Connects mains wires to the circuit board of a wall-mounted motion sensor. Three stand side by side, 13.3 mm apart along x, for load, live and neutral.

- Datum: x = 0 at the chamber's end, y = 0 mid-width, z = 0 floor.
- Wires, solid, 1.6 or 2.0 mm: two, rising from a boss at z = 6, at x = 3.15 and 7.85. Each is pressed on a face at y = 7.65 with up to 14 N.
- The spring that presses them bears on a face at y = -7.65, over x = 1.5 to 9.5, up to z = 15.9.
- Board: back face at z = 16, 1.6 thick, with a 2.1 mm hole at x = 4.5, y = 8.05.
- Current 3 A. Neighbouring terminals must stay 3 mm apart.
- Chamber ribs locate it at y = ±8.45.
- 600,000 a year.

Each terminal needs two opposed faces 15.3 mm apart and a way onto the board. A channel folded from 0.8 mm brass C260 gives both, and shares the spring's force with the chamber ribs. Two wires at 14 N each bend the web with 14 x (2.75 + 7.45) = 143 N·mm. Alone, the channel would then spread by about 0.23 mm a side at the outer wire, so its flanges come to lean on the ribs at y = ±8.45.

The flanges are 9.5 mm long. They carry the full width of the spring's leg, and at 13.3 mm pitch they leave 3.8 mm to the next terminal. The channel starts at z = 6, on the boss, and ends at 15.9, just under the board.

From the wires' flange a tail rises 3 mm. It passes the 1.6 mm board and stands 1.3 mm proud for soldering. The tail is 1.6 x 0.8 mm, with a diagonal of 1.8 mm, so it enters the 2.1 mm hole with some play. Its section of 1.28 mm² carries 3 A at 2.3 A/mm².

The piece is made in a progressive die, with bends of one thickness, and tinned so that the tail solders well.

The model, in CadQuery:

```python
"""Sensor terminal."""

import cadquery as cq

CORNER_R = 0.3  # of small stampings
BRASS_T, TERMINAL_W, TERMINAL_H, TERMINAL_L = 0.8, 16.9, 15.9, 9.5
ENTRY_H = 6
GRIP_Y = TERMINAL_W / 2 - BRASS_T
TAIL_X = 4.5
TAIL_W = 1.6
TAIL_H = 3


def round_corners(p, t):
    """Rounds the corners of a stamping's outline."""
    return p.edges("|Y").filter(lambda e: abs(e.Length() - t) < 1e-4).fillet(CORNER_R)


def terminal(length=TERMINAL_L, foot=ENTRY_H):
    """A channel along z. Its flanges reach to x = length."""
    corner, y = 2 * BRASS_T, TERMINAL_W / 2
    return (
        cq.Workplane("XY", origin=(0, 0, foot))
        .moveTo(length, y)
        .lineTo(corner, y)
        .tangentArcPoint((-corner, -corner))
        .lineTo(0, corner - y)
        .tangentArcPoint((corner, -corner))
        .lineTo(length, -y)
        .lineTo(length, -GRIP_Y)
        .lineTo(corner, -GRIP_Y)
        .tangentArcPoint((-BRASS_T, BRASS_T))
        .lineTo(BRASS_T, GRIP_Y - BRASS_T)
        .tangentArcPoint((BRASS_T, BRASS_T))
        .lineTo(length, GRIP_Y)
        .close()
        .extrude(TERMINAL_H - foot)
    )


tail = cq.Workplane("XY", origin=(TAIL_X, GRIP_Y + BRASS_T / 2, TERMINAL_H)).box(
    TAIL_W, BRASS_T, TAIL_H, centered=(True, True, False)
)

result = round_corners(terminal().union(tail), BRASS_T)
```
